The back of a hand-held 415 V tester's case is yours. Take the seam as datum, depth measured rearward, y toward the cable; offsets run outward from a 112 x 74 mm face outline that both halves share.

The front half has a lip 2 mm high whose outside lies at offset 3.55. Its four screw bosses, 6 mm across with 2.35 mm holes for 2.9 x 9.5 screws (heads 5.5 mm), stop 4.4 mm in front of the seam at (±28, 43) and (±23, -48). A soft grip band surrounds the case; its inside runs from offset 5.0 at the seam to 5.2 at depth 14, where it ends and must be held. A cable sleeve with a 12.5 mm neck passes through the +y end, centred on the seam.

The cores loop back to a depth of about 16 mm. Stay within 35 mm. A 12 mm test finger mustn't reach the screws. The case falls 1 m onto concrete. Yearly need: 20,000.

The screws decide most of this shell. The front bosses end beyond the seam, so four wells run from the back to 4.4 mm past it and meet them. Each well has a 2.2 mm floor, which leaves 7.3 mm of a 9.5 mm screw in the boss. The bore tapers from 7.2 to 6.1 mm: it passes the 5.5 mm head and keeps out a 12 mm finger.

PC-ABS V0 insulates, resists flame and takes knocks. It is injection moulded, with pins in the cavity forming the wells, hence their 1° draft.

The back lies 29 mm behind the seam, with a 2.2 mm wall, so the cores have room to loop. Two ribs, 1.4 mm thick and 6 mm deep, tie the wells together in pairs. The rim is recessed 2.15 mm deep for the front's lip with 0.15 mm play. At depth 14 a 0.8 mm shoulder overhangs the grip band. The outer back edge is rounded to 5.5 mm.

The part in CadQuery (millimetres):

```python
"""Rear shell."""

from math import radians, tan
import cadquery as cq

DRAFT = 1
PLAY = 0.15
CLEAR_D = 3.2
FACE = [(0, 58.5, 85), (39, 48.5, 14), (31, -1, 90), (37, -37, 42), (27.5, -56.5, 4)]
WALL, RIB, RIB_H = 2.2, 1.4, 6
ROOM_MARGIN, LIP_MARGIN, SKIRT_MARGIN, LIP_H = 2.3, 3.55, 5.2, 2
SHOULDER_MARGIN, FLANK_MARGIN, FLANK = 6, 6.4, 17
REAR_Z, REAR_R = 29, 5.5
GRIP_Z = 14
CASE_SCREWS = [(-28, 43), (28, 43), (-23, -48), (23, -48)]
BOSS_Z, WELL_D, WELL_BORE = 4.4, 10.4, 7.2
RELIEF_Y = 55.5
RELIEF_L = 29.5
NECK_D = 12.5


def rounded(corners):
    """A polygon; the third number rounds each corner."""
    points = [cq.Vector(x, y, 0) for x, y, _ in corners]
    face = cq.Face.makeFromWires(cq.Wire.makePolygon(points, close=True))
    for point, (_, _, radius) in zip(points, corners):
        corner = min(face.Vertices(), key=lambda v: (v.Center() - point).Length)
        face = face.fillet2D(radius, [corner])
    return face.outerWire()


def symmetric(half):
    """Corners of the right side, top to bottom, and their mirror images, anticlockwise."""
    return half[::-1] + [(-x, y, r) for x, y, r in half if x]


def outline(margin):
    return cq.Workplane("XY").add(rounded(symmetric(FACE))).toPending().offset2D(margin)


def slab(margin, z0, z1, draft=DRAFT, edge=0):
    """The case outline at z0, narrowing toward z1, where its edge may be rounded."""
    body = outline(margin).extrude(abs(z1 - z0), taper=draft)
    if edge:
        body = body.faces(">Z").edges().fillet(edge)
    if z1 < z0:
        body = body.rotate((0, 0, 0), (0, 1, 0), 180)
    return body.translate((0, 0, z0))


def posts(d, z0, z1, draft=0.5):
    """Bosses or cored holes at the case screws, d across at z0 and narrowing toward z1."""
    length = abs(z1 - z0)
    post = cq.Solid.makeCone(
        d / 2,
        d / 2 - length * tan(radians(draft)),
        length,
        cq.Vector(0, 0, z0),
        cq.Vector(0, 0, z1 - z0),
    )
    return cq.Workplane("XY").pushPoints(CASE_SCREWS).eachpoint(lambda loc: post.moved(loc), True)


def rib(length, thickness, root, tip, y):
    """A rib along x that hangs from z = root."""
    half_root = thickness / 2
    half_tip = half_root - (root - tip) * tan(radians(DRAFT / 2))
    return (
        cq.Workplane("YZ", origin=(0, y, 0))
        .polyline([(-half_root, root), (-half_tip, tip), (half_tip, tip), (half_root, root)])
        .close()
        .extrude(length / 2, both=True)
    )


def shell(height, edge):
    """Half a case: a skirt inside the grip band, and a shoulder that traps the band."""
    return (
        slab(FLANK_MARGIN, GRIP_Z, height, FLANK, edge)
        .intersect(slab(SHOULDER_MARGIN, GRIP_Z, height))
        .union(slab(SKIRT_MARGIN, GRIP_Z, 0))
    )


def cable_hole(d):
    return cq.Workplane("XZ", origin=(0, RELIEF_Y, 0)).circle(d / 2).extrude(-RELIEF_L)


floor = REAR_Z - WALL
part = (
    shell(REAR_Z, REAR_R)
    .cut(slab(ROOM_MARGIN, 0, floor, edge=REAR_R + 0.5))
    .cut(outline(LIP_MARGIN + PLAY).extrude(LIP_H + PLAY))
)
for x, y in CASE_SCREWS[1::2]:  # ribs between the screw wells
    part = part.union(rib(2 * x, RIB, floor, floor - RIB_H, y))

part = (
    part.union(posts(WELL_D, floor + 1, -BOSS_Z, DRAFT))
    .cut(posts(WELL_BORE, REAR_Z, WALL - BOSS_Z, DRAFT))
    .copyWorkplane(cq.Workplane("XY", origin=(0, 0, REAR_Z)))
    .pushPoints(CASE_SCREWS)
    .hole(CLEAR_D)
    .cut(cable_hole(NECK_D))
)

result = part
```
